A transformer of 1.7 kg stands on an earthed chassis on two supports, one in front of its core and one behind. Design the support so that one shape serves both places; 20,000 are needed a year.

Measure from the core's lower edge (up) and its front or rear face (outward).
- The core is 70 mm wide. Its holes for M4 screws are 7 mm up and 56 mm apart, centred.
- Above 14 mm up, a plastic cover begins; stay below it.
- The core must not touch the chassis.
- Chassis screws are M4, in a row 16 mm outward. Their pitch is 20 to 50 mm, depending on the cabinet.
- Outward there is room to 30 mm.
- The chassis may stand upright. Then one row of screws is pulled with 11 N.
- The support is part of the earth bond between core and chassis.
- Cabinet air, sometimes damp.

One shape for front and rear must be symmetrical left to right, and an angle as wide as the core does that. I stamp and bend it from 1.2 mm DC01 steel. Zinc plating resists damp and still conducts for the earth bond.

The upright has two 4.5 mm holes, 56 mm apart and 10 mm above the chassis, so the core's edge hangs 3 mm clear. The bend's outer radius is 2.7 mm, which keeps the core on the flat part of the upright. The upright's top is 13.3 mm above the core's edge, below the cover.

The flat reaches 23 mm outward. Its two slots are 4.5 mm wide and 23 long, centred 16 mm out, and take M4 screws at any pitch from 16.6 to 54.6 mm. A short stem, 6 mm wide, makes each slot a T.

Strength is no issue: 11 N at 16 mm on the section through the two holes, 61 x 1.2 mm, gives about 12 MPa.

The model, in FreeCAD:

```python
"""Foot. The upright bears on the core at y = 0; outward is -y. The chassis is at z = 0, 3 mm below the core's lower edge."""

import FreeCAD as App
import Part
from FreeCAD import Vector

CORE_H = 84
CORE_W = 70
HOLE_D, HOLE_X, HOLE_Z = 4.5, 28, 35
LIFT = 3
AXIS_Z = LIFT + CORE_H / 2
FOOT_T, FOOT_L, FOOT_H, FOOT_BEND_R = 1.2, 23, 16.3, 1.5
SLOT_X, SLOT_Y, SLOT_L, SLOT_W, SLOT_R = 17.8, 16, 23, 4.5, 0.8
STEM_X, STEM_W, STEM_L = 21, 6, 7


def edges_at(shape, point):
    return [e for e in shape.Edges if (e.CenterOfMass - point).Length < 1e-4]


points = [(0, 0), (0, FOOT_H), (-FOOT_T, FOOT_H), (-FOOT_T, FOOT_T), (-FOOT_L, FOOT_T), (-FOOT_L, 0), (0, 0)]
angle = Part.Face(Part.makePolygon([Vector(-CORE_W / 2, y, z) for y, z in points]))
foot = angle.extrude(Vector(CORE_W, 0, 0))
foot = foot.makeFillet(FOOT_BEND_R, edges_at(foot, Vector(0, -FOOT_T, FOOT_T)))
foot = foot.makeFillet(FOOT_BEND_R + FOOT_T, edges_at(foot, Vector(0, 0, 0)))

slot = Part.makeBox(SLOT_L, SLOT_W, FOOT_T, Vector(SLOT_X - SLOT_L / 2, -SLOT_Y - SLOT_W / 2, 0))
stem = Part.makeBox(STEM_W, STEM_L, FOOT_T, Vector(STEM_X - STEM_W / 2, -SLOT_Y, 0))
slot = slot.fuse(stem).removeSplitter()
slot = slot.makeFillet(SLOT_R, [e for e in slot.Edges if e.BoundBox.ZLength > FOOT_T / 2])
slots = [slot, slot.mirror(Vector(0, 0, 0), Vector(1, 0, 0))]

holes = [
    Part.makeCylinder(HOLE_D / 2, FOOT_T, Vector(x, 0, AXIS_Z - HOLE_Z), Vector(0, -1, 0))
    for x in (-HOLE_X, HOLE_X)
]

result = foot.cut(slots + holes)
Part.show(result)
```
